A plastic cap closes each open end of the aluminium body of a hired-out trailer mover, and this piece keeps dust and hose water (IP65) out of the joint. The body's end face is 114 mm wide and 124 mm high, with side walls and floor 4 mm thick inside that outline, 3.5 mm in places. The roof is at least 4.5 mm thick, and the middle 80 mm of its top lies 1 mm below the outline. Measured from the middle of the face, four cap screws stand at (±52.5, +57) and (±51.5, −56) mm; their holes are open to the weather, and body metal reaches at least 6.5 mm inward from each screw's centre. A plastic ring 8 mm across surrounds each screw and stops the cap 1.3 mm from the body. We need 2,400 a year.

The screw holes let water in, so the seal has to pass inside them. I make one closed loop that follows the 114 × 124 mm outline and steps inward round each screw on a 4.2 mm radius, which leaves 0.2 mm to the stop ring. Along the straight sides the band is 5 mm wide; at the side walls and the floor it spans the 4 mm wall and overhangs 1 mm inside. Along the middle of the roof it stands 1 mm above the metal and bears on 4 mm. At the screws it narrows to 3.2 mm, because there is little metal behind it.

Soft closed-cell foam suits a moulded cap that is never quite flat. At 2 mm thick it is squeezed to 1.3 mm, about a third, and the stop rings keep a heavy hand from crushing it further. The shape is flat with one thickness throughout, so it is die-cut from sheet.

CAD program (build123d, mm):

```python
"""Cap gasket, lying flat: x runs across the body, y is the height above the ground. The middle of the end face is at y = 99."""

import math
from build123d import *

BODY_X = 57
FLOOR_Z = 37
CHANNEL_Z = 161
PORTS = ((52.5, 156), (51.5, 43))
GASKET_T = 2
GASKET_W = 5
STOP_D, STOP_GAP, GASKET_NECK = 8, 0.2, 3.2  # rings round the screws set the foam's squeeze
CAP_SCREWS = [(i * x, z) for x, z in PORTS for i in (-1, 1)]


def gasket_outline(inset, r):
    """The body's end face less an inset, with its corners notched to a radius r about the screws."""
    middle, notch = (FLOOR_Z + CHANNEL_Z) / 2, 30
    with BuildSketch() as outline:
        with Locations((0, middle)):
            Rectangle(2 * (BODY_X - inset), CHANNEL_Z - FLOOR_Z - 2 * inset)
        with Locations(*[(x + math.copysign(notch / 2 - r, x), z + math.copysign(notch / 2 - r, z - middle)) for x, z in CAP_SCREWS]):
            RectangleRounded(notch, notch, r, mode=Mode.SUBTRACT)
    return outline.sketch


r = STOP_D / 2 + STOP_GAP
outside, inside = gasket_outline(0, r), gasket_outline(GASKET_W, r + GASKET_NECK)
with BuildPart() as gasket:
    extrude(outside, amount=GASKET_T)
    extrude(inside, amount=GASKET_T, mode=Mode.SUBTRACT)

result = gasket.part
```
